Three spur gears run in oil in the right cheek of a robot's wrist. This cover closes their room. Origin: the wrist's tilt axis, on the gasket's outer face; x forward, z up, height outward.

- The cheek's rim is 12 mm wide. Its outside follows 58 mm radii round x = 0 and x = −135.
- M4 threads lie at (−172, ±37), (−90, ±52), (0, ±52) and (45, ±26).
- Wheels of 33.8 mm radius turn at x = 0 and −135, and one of 36.3 mm at x = −67.5. Their teeth rise to 7.5 mm, the screw heads on their axes to 11.8 mm.
- Provide a port for an M10×1 plug with an 8 mm thread, to vent and drain the oil.
- The outside meets coolant, chips and an occasional knock from a workpiece.
- 1,500 are needed a year.

A knock must not open the oil room, so this is a stiff casting in A356 and not a thin pressing. Sand casting forms the hollow; the joint face is milled and the holes are drilled from outside.

The outline repeats the cheek's rim. The cover is 19 mm high with a 5 mm roof, which puts the roof's inside at 14 mm, 2.2 mm above the highest screw head. The 12 mm rim matches the gasket and takes the eight screws. An 8 mm chamfer runs round the outside edge. The screw heads sit 4.5 mm below the outer face, in counterbores that open into this chamfer.

The plug sits at (−101, −32), below the centre line and between two wheels. A boss inside thickens the roof there to give 8 mm of thread. It ends 10 mm above the joint, clear of the teeth at 7.5 mm.

The part in CadQuery (millimetres):

```python
"""Right wrist cover. The origin is the middle of the wrist, on the tilt axis: the joint face lies at y = -70.5, and height runs toward -y."""

import math
import cadquery as cq

DRAFT = 1.5
CROSS_X = -135  # the rear wheel's axis
CHEEK_Y = 70
WRIST_COVER_DEPTH = 19
GASKET_T = 0.5
CHEEK_R = 58
CHEEK_WALL = 12
CLEARANCE = {4: 4.5, 5: 5.5, 6: 6.6, 8: 9, 10: 11, 12: 13.5, 16: 17.5}
COUNTERBORE = {4: 8, 5: 10, 6: 11, 8: 15, 10: 18, 12: 20, 16: 32}


def polar(radius, degrees):
    return radius * math.cos(math.radians(degrees)), radius * math.sin(math.radians(degrees))


def belt_shape(y, inset=0):
    """The outline round two circles: one at x = CROSS_X, and one on the tilt axis at x = 0."""
    across = 2 * (CHEEK_R - inset)
    return cq.Workplane("XZ", origin=(CROSS_X / 2, y, 0)).slot2D(-CROSS_X + across, across)


WRIST_COVER_Y = CHEEK_Y + GASKET_T
OIL_PLUG_AT = (CROSS_X * 3 / 4, -32)


def wrist_cover_bolts():
    radius = CHEEK_R - CHEEK_WALL / 2
    (rx, rz), front, top = polar(radius, 135), polar(radius, 30), polar(radius, 90)
    upper = [(CROSS_X + rx, rz), (CROSS_X * 2 / 3, radius), top, front]
    return upper + [(x, -z) for x, z in upper]


def wrist_cover_blank():
    cover = (
        belt_shape(-WRIST_COVER_Y)
        .extrude(WRIST_COVER_DEPTH, taper=2 * DRAFT)
        .faces("<Y")
        .edges()
        .chamfer(8)
    )
    cavity = belt_shape(-WRIST_COVER_Y, CHEEK_WALL).extrude(WRIST_COVER_DEPTH - 5, taper=4 * DRAFT)
    boss = (
        cq.Workplane("XZ", origin=(0, -WRIST_COVER_Y - 10, 0))
        .moveTo(*OIL_PLUG_AT)
        .circle(17 / 2)
        .extrude(6, taper=-2 * DRAFT)
    )
    return cover.cut(cavity).union(boss)


blank = wrist_cover_blank()
top = -(WRIST_COVER_Y + WRIST_COVER_DEPTH)
bolt_seat = -(CHEEK_Y + 11)

result = (
    blank
    .copyWorkplane(cq.Workplane("XZ", origin=(0, top, 0)))
    .pushPoints(wrist_cover_bolts())
    .cboreHole(CLEARANCE[4], COUNTERBORE[4], bolt_seat - top)
    .copyWorkplane(cq.Workplane("XZ", origin=(0, top, 0)))
    .pushPoints([OIL_PLUG_AT])
    .cboreHole(10, 16, 1)
)
```
